Each belt curve of a return conveyor stands on three pairs of legs. A crossbar near the top joins each pair and also supports the curve's inner rail, which must come off to change the belt.

What it meets:
- Legs 45 mm square, facing sides 415 mm apart.
- A 20 mm square spacer block between the crossbar's top and the inner rail.
- The M6 screw that holds the rail: vertical, 15 mm from the inner leg's face, its head 10 mm across. It can be reached only from below.

Loads: the drive bracket on one crossbar of each curve twists it with up to 80 N m. The number needed is 120 a year, for a dry, dusty hall.

Twist decides the section, and a closed tube takes it best. I use 45 × 2 mm square tube, the same size as the legs, so the faces line up for welding. Its torsional modulus is 2 × 43² × 2 = 7,400 mm³, so 80 N m gives 11 MPa. A flat bar would need far more steel for the same stiffness.

It is sawn to 415 mm and welded between the legs.

The rail's screw passes the upper wall through a 6.6 mm hole, 15 mm from the end. The lower wall has a 12 mm hole in line, which lets the 10 mm head and its key pass. The head then bears on the underside of the upper wall, 2 mm under the top face. A screw through both walls would need to be 43 mm longer and would crush the tube.

S235, powder coated with the curve's frame.

CAD program (OpenSCAD, mm):

```openscad
// Curve tie: the crossbar, its middle at the origin, the inner leg at its -X end and the inner rail above it (+Z).

$fn = 96;

CLEAR_6 = 6.6;  // clearance hole for M6
ACCESS_6 = 12;  // hole that passes an M6 screw's head through a tube's near wall
TUBE_R = 4;
LEG = 45;
LEG_WALL = 2;
LOOP_W = 505;
SEAT_IN = 15;
eps = 0.01;

module rounded_square(size, r) {
    offset(r = r) square(size - 2 * r, center = true);
}

module tube_section(size, wall) {
    difference() {
        rounded_square(size, TUBE_R);
        rounded_square(size - 2 * wall, TUBE_R - wall);
    }
}

module lying_tube(length, size, wall) {
    rotate([90, 0, 90])
        linear_extrude(height = length, center = true)
            tube_section(size, wall);
}

module cross_tie() {
    lying_tube(LOOP_W - 2 * LEG, LEG, LEG_WALL);
}

x = LEG + SEAT_IN - LOOP_W / 2;

// a screw from below holds the inner rail
difference() {
    cross_tie();
    translate([x, 0, 0])
        cylinder(d = CLEAR_6, h = LEG + 2 * eps, center = true);
    translate([x, 0, -LEG / 2 - eps])
        cylinder(d = ACCESS_6, h = LEG_WALL + 2 * eps);
}
```
